About 1.9 million of these sheets a year build the 80 mm stator stacks of a small three-phase motor. All sizes are from the shaft axis: an aluminium housing with a 74 mm bore is to grip the stack from cold up to 110 °C, a rotor 38.6 mm across turns inside, and end insulators locate by three pegs of 1.8 mm at 33.5 mm radius, 0, 120 and 240 degrees. Each stack carries twelve coils, one round each tooth, of 72 turns of 0.53 mm wire, laid by a needle that needs 1.8 mm between slot edges lined with 0.25 mm film; a tooth carries 0.62 mWb at 200 Hz, and the sheets must leave the press as a solid pack: 159 of these and, last, an end sheet, a part of its own with six 2 mm holes where these have pegs.

At nearly two million a year, this is work for a progressive die. M400-50A sheet 0.5 mm thick suits 200 Hz at a modest price.

Teeth are 6 mm wide, so they carry 0.62 mWb / (6 x 80 mm2) = 1.3 T. The yoke behind a slot is at least 3.1 mm deep and carries half the flux at about the same density. The slot takes 2 x 72 wires, 32 mm2 of copper in about 98 mm2, which leaves room for film and needle. Its mouth is 2.6 mm, or 2.1 mm between the films.

The bore is 39.6 mm for a 0.5 mm running gap. The outside is 74.13 mm: of that 0.13 mm of shrink, 0.05 mm is left at 110 °C.

Six half-sheared pegs of 2.02 mm, 0.25 mm high, press into 2 mm pits in the next sheet and hold the pack together. The end sheet's holes take the last pegs and offer none to the next pack, so the packs part in the press and end flat under the insulator. The six pegs and the three 2 mm peg holes sit behind the teeth, where the yoke is deepest.

The part in build123d (millimetres):

```python
"""Stator lamination."""

from functools import cache
from math import cos, radians, sin, tan
from build123d import *

LARGE_SEAT_D = 74
SHEET_T = 0.5
INTERLOCK_D, INTERLOCK_H, INTERLOCK_GRIP = 2, 0.25, 0.02
SHRINK_FIT = 0.13  # 0.11 at the top of H6, which is tight up to a housing temperature of 150 C; 140 MPa in the cold housing
STATOR_D, STATOR_BORE, TEETH = LARGE_SEAT_D + SHRINK_FIT, 39.6, 12
PITCH = 360 / TEETH
TOOTH_W, SLOT_TOP, SLOT_BOTTOM, SLOT_MOUTH, SLOT_R = 6, 21, 32.8, 2.6, 0.8
PEG_CIRCLE_R, PEG_HOLE_D = 33.5, 2


def polar(r, angle):
    return r * cos(radians(angle)), r * sin(radians(angle))


UP = (Align.CENTER, Align.CENTER, Align.MIN)


def circles(places, d, z):
    with BuildSketch(Plane.XY.offset(z)) as pattern:
        with Locations(*places):
            Circle(d / 2)
    return pattern.sketch


def beside_tooth(along, across):
    """A point of the slot that lies on the x axis, measured along and across the tooth below it."""
    point = Vector(along, across).rotate(Axis.Z, -PITCH / 2)
    return point.X, point.Y


def room_beside_tooth(along, gap):
    """From a tooth's centre line to where a gap is left in the middle of the slot."""
    return along * tan(radians(PITCH / 2)) - gap / 2 / cos(radians(PITCH / 2))


def slot_wall(gap, inset, end):
    """Corners of a slot's wall, from one tooth tip round to the other; the two ends lie a gap apart and run on to x = end."""
    top, flank, bottom = SLOT_TOP + inset, TOOTH_W / 2 + inset, SLOT_BOTTOM - inset
    side = [(end, -gap / 2), beside_tooth(top, room_beside_tooth(top, gap)), beside_tooth(top, flank), beside_tooth(bottom, flank)]
    return [*side, (bottom / cos(radians(PITCH / 2)), 0), *[(x, -y) for x, y in side[::-1]]]


SLOT = slot_wall(SLOT_MOUTH, 0, STATOR_BORE / 2 - 1)


def slots():
    with BuildSketch() as slot:
        with BuildLine():
            FilletPolyline(SLOT[1:-1], radius=SLOT_R)
            Polyline(*SLOT[-2:], *SLOT[:2])
        make_face()
    with BuildSketch() as pattern:
        with PolarLocations(0, TEETH, PITCH / 2):
            add(slot.sketch)
    return pattern.sketch


PEGS = [polar(PEG_CIRCLE_R, 120 * k) for k in range(3)]
STATOR_INTERLOCKS = [polar(PEG_CIRCLE_R, PITCH * k) for k in range(1, TEETH, 2)]


@cache
def stator_sheet():
    with BuildPart() as sheet:
        Cylinder(STATOR_D / 2, SHEET_T, align=UP)
        Hole(STATOR_BORE / 2)
        extrude(slots(), SHEET_T, mode=Mode.SUBTRACT)
        with Locations(*PEGS):
            Hole(PEG_HOLE_D / 2)
    return sheet.part


plain = stator_sheet()
places = STATOR_INTERLOCKS

with BuildPart() as sheet:
    add(plain)
    extrude(circles(places, INTERLOCK_D + INTERLOCK_GRIP, SHEET_T), INTERLOCK_H)
    extrude(circles(places, INTERLOCK_D, 0), INTERLOCK_H, mode=Mode.SUBTRACT)

result = sheet.part
```
